A depth camera needs a seat on a crossbar of a robot's mast. Two shelves are made a year.

The datum is the middle of the mast's crossbar, on its top face.
- The crossbar is 20 mm wide, with a slot 6.2 mm wide and 6.3 deep along its top.
- A brace, also 20 mm wide and level with the crossbar, runs back from 10 mm behind the datum. Its top slot takes M4 nuts.
- The camera's foot is 86 wide and 70 deep, centred 27 mm ahead. It has two M3 holes, 25 mm either side of the centreline and 41 mm ahead, screwed from below.
- The camera weighs 0.55 kg and is 280 mm wide. It tilts close in front of the mast's uprights, so it must stay square to the crossbar within 0.5 degrees.

The load is small: 5.4 N, 17 mm ahead of the crossbar's face, is 92 N mm. Across 98 mm of 1.9 mm sheet that gives 92 / 59 = 1.6 MPa. A flat laser-cut plate of 5052-H32 is enough, without a bend. It is 98 x 125 mm, which leaves 6 mm beside the foot and 3 mm ahead of it.

Squareness decides the fixing. Two M4 screws hold the plate to the brace, 28 and 50 mm behind the datum. In 4.5 mm holes only 22 mm apart, they alone would allow 0.5 / 22, or 1.3 degrees. I therefore add two 6 mm pins, 52 mm apart, that stand in the crossbar's slot. Their 0.2 mm of play allows 0.22 degrees.

The camera's own screws add to that. They are 50 mm apart. The usual 3.4 mm holes would allow 0.4 / 50, or 0.46 degrees, so the camera could stand 0.68 degrees out and miss its 0.5. I therefore make these two holes 3.2 mm, drilled to size like those of the pins: 0.2 / 50 is 0.23 degrees, and 0.45 in all.

The pins lie under the camera's foot, so they must be flush on top. Self-clinching pins do this, and their 6.5 mm holes are drilled to size after laser cutting. A further 4.5 mm hole is near the front corner.

The part in FreeCAD (millimetres):

```python
"""Camera shelf. Its underside is z = 0 and its front is towards -y; the brief's datum, the middle of the crossbar, is at y = -20 (MAST_Y)."""

import FreeCAD as App
import Part
from FreeCAD import Vector

MAST_Y = -20
M4_CLEAR = 4.5
SHEET = 1.9
SHELF_W, SHELF_FRONT, SHELF_BACK = 98, -85, 40
SHELF_SCREWS = [(0, 8), (0, 30)]  # into the brace
SHELF_HOLE = (-37, -77)
SHELF_PINS = [(x, MAST_Y) for x in (-26, 26)]  # under the camera's foot; they stand in the crossbar's slot, and set the camera square and clear of the mast
PIN_HOLE = 6.5
CAMERA_Y = -47
CAMERA_SCREWS = [(-25, -14), (25, -14)]
CAMERA_HOLE = 3.2  # for M3, drilled to size: a close fit keeps the camera square

shelf = Part.makeBox(SHELF_W, SHELF_BACK - SHELF_FRONT, SHEET, Vector(-SHELF_W / 2, SHELF_FRONT, 0))
corners = [
    e for e in shelf.Edges
    if abs(e.Vertexes[0].X - e.Vertexes[-1].X) < 1e-6 and abs(e.Vertexes[0].Y - e.Vertexes[-1].Y) < 1e-6
]
shelf = shelf.makeFillet(1, corners)

holes = [(x, y, M4_CLEAR) for x, y in SHELF_SCREWS + [SHELF_HOLE]]
holes += [(x, y + CAMERA_Y, CAMERA_HOLE) for x, y in CAMERA_SCREWS]
holes += [(x, y, PIN_HOLE) for x, y in SHELF_PINS]
for x, y, diameter in holes:
    shelf = shelf.cut(Part.makeCylinder(diameter / 2, SHEET + 2, Vector(x, y, -1)))

result = shelf
Part.show(result)
```
